- Lets the light of a red lamp out of a drone's front arm, forward and down.
- Datum: the arm's underside (z = 0) and its forward face.
- Opening in the forward wall, 1.2 thick: 20.7 long, from the underside to z = 3.95.
- Opening in the floor, 1.2 thick: 20.7 long, from the forward face to 5.35 behind it.
- The floor is a separate cover, fitted last from below.
- Lamp board: 18 x 7, its lit side down at z = 5. Its screw's head hangs to z = 3.85 on the arm's middle line, 5.25 behind the face.
- Inside, the arm is 8.1 wide and free for 12.6 to each side of the opening's middle.
- The left and right arms are mirror images, and one lens should serve both.
- No load but handling. It must not rattle out.
- 120,000 a year.

Light has to leave through two faces, so the lens is an angle: a front wall 3.8 high and a bottom 5.25 deep, both 1.2 thick and flush with the arm. It is 20.5 long, with 0.1 to spare at each end.

No screw or adhesive is needed. A flange, 1.1 thick, runs across the bottom, which it makes 2.3 thick in all. It lies on the cover and reaches 1.3 past each end of the lens and 1.2 behind it. Its ends stand behind the arm's wall, so the lens can't fall forward. The cover holds it up, and the top of the opening stops it with 0.15 of play.

The shape is the same to both sides of its middle. Turned round, it fits the other arm, and one mould makes both.

Polycarbonate is clear enough to tint red and tough enough for a face that meets grass and gravel. It is injection moulded, parted under the flange and gated into it, out of sight. Upright faces, up to 2.6 high from the parting line, would drag in the mould, so all of them lean 1 degree each way from that line. That takes no more than 0.05 off any face: the front wall thins to 1.1 at its top, and the fits stay.

CAD program (CadQuery, mm):

```python
"""Arm lens. Its origin lies under the arm's middle line; the face that shines forward is at +y."""

import math
import cadquery as cq

WALL = 1.2
DRAFT = 1.0
ARM_W = 10.5
LENS_L = 20.5
LENS_H = 3.8


def lean(height, angle=DRAFT):
    """What a drafted wall gives over its height."""
    return abs(height) * math.tan(math.radians(angle))


def block(length, y0, y1, z0, z1, draft=DRAFT):
    """A prism that has that outline at z0 and narrows toward z1."""
    inset = lean(z1 - z0, draft)
    return (
        cq.Workplane("XY", origin=(0, (y0 + y1) / 2, z0))
        .rect(length, y1 - y0)
        .workplane(offset=z1 - z0)
        .rect(length - 2 * inset, y1 - y0 - 2 * inset)
        .loft(ruled=True)
    )


# Drafted both ways from the parting line, under the flange
lens = (
    block(LENS_L, 0, ARM_W / 2, WALL, 0)  # bottom
    .union(block(LENS_L, ARM_W / 2 - WALL, ARM_W / 2, WALL, LENS_H))  # front wall
    .union(block(LENS_L + 2 * 1.3, -1.2, ARM_W / 2 - WALL - 0.15, WALL, WALL + 1.1))  # flange on the cover
    .union(block(LENS_L, 2, ARM_W / 2, WALL, WALL + 1.1))
)

result = lens
```
